Spacers carry the hot tray of a bench hot plate above its painted steel base and hold two heat shields between them.

- Four columns stand at x ±100, y ±76 mm from the tray's centre, each two spacers tall. One design serves both tiers.
- Measured up from the base's top, the shields' undersides lie at 18 and 37 mm. Both are 1 mm sheet with 5.5 mm holes.
- The base is 1.5 mm sheet with 5.5 mm holes, reached from below.
- Collars 7.1 mm across, with 8 mm of M5 thread, hang 6 mm below the tray's underside, which lies 44 mm above the base's top, and land on the upper shield.
- The tray and all it carries weigh up to 12 kg. A 60 N rearward push on the open lid acts 347 mm above the base and 180 mm to the right of centre.
- As little heat as possible may pass down. Cleaning is with isopropanol.
- 4,000 are needed a year.

The spacer has to set an 18 mm gap, join to its own kind and leak little heat. I turn it from 8 mm 304 bar; aluminium would conduct about ten times as much.

One end is an M5 stud 8 mm long, the other an M5 bore 9.5 mm deep. The stud passes a 1 mm shield and enters the next spacer, or the collar, by 7 mm, so tightening it clamps the sheet. The lowest bore takes a screw from under the base. A 3.9 mm relief at the stud's root lets the shoulder seat flat.

The push puts 60 x 347 / (2 x 152) = 68 N along each column and, as it also twists the tray, up to 15 + 60 x 180 / (4 x 126) = 36 N across one. With both ends held square, the upper relief, 16 mm from mid-height, sees 36 x 16 / 5.8 = 99 MPa; 304 yields at about 200. How far the thin base sheet tilts and adds to this is to be tested.

The spanner flats, 7 mm across, sit at the stud end, where the bar is solid.

The part in FreeCAD (millimetres):

```python
"""Post. A male-female pillar; with a foot, it has a spigot under that and its spanner flats on it."""

import FreeCAD as App
import Part
from FreeCAD import Vector

THIN = 1.0


def pair(pitch):
    return [(-pitch / 2, 0), (pitch / 2, 0)]


POST_D, POST_H = 8, 18
STUD_L, RELIEF_D, RELIEF_W, POST_THREAD, POST_FLATS, FLATS_H = 8, 3.9, 1.5, 9.5, 7, 4  # M5 at both ends
LEG_FOOT = 14
LEG_FLATS = 12
SPIGOT = THIN + 0.2


def make_ring(d, bore, height):
    return Part.makeCylinder(d / 2, height).cut(Part.makeCylinder(bore / 2, height))


height = POST_H
foot = 0

bottom = -SPIGOT if foot else 0
post = Part.makeCylinder(2.5, STUD_L, Vector(0, 0, height))
top_edges = [e for e in post.Edges if abs(e.CenterOfMass.z - (height + STUD_L)) < 1e-6]
post = post.makeChamfer(0.6, top_edges)
post = post.cut(make_ring(POST_D, RELIEF_D, RELIEF_W).translated(Vector(0, 0, height)))
if foot:
    post = post.fuse(Part.makeCylinder(foot / 2, FLATS_H))
post = post.fuse(Part.makeCylinder(POST_D / 2, height - bottom, Vector(0, 0, bottom))).removeSplitter()
post = post.cut(Part.makeCylinder(2.5, POST_THREAD, Vector(0, 0, bottom)))
flats_z = 0 if foot else height - FLATS_H
for x, y in pair((LEG_FLATS if foot else POST_FLATS) + 2):
    post = post.cut(Part.makeBox(2, LEG_FOOT, FLATS_H, Vector(x - 1, y - LEG_FOOT / 2, flats_z)))

result = post.removeSplitter()
Part.show(result)
```
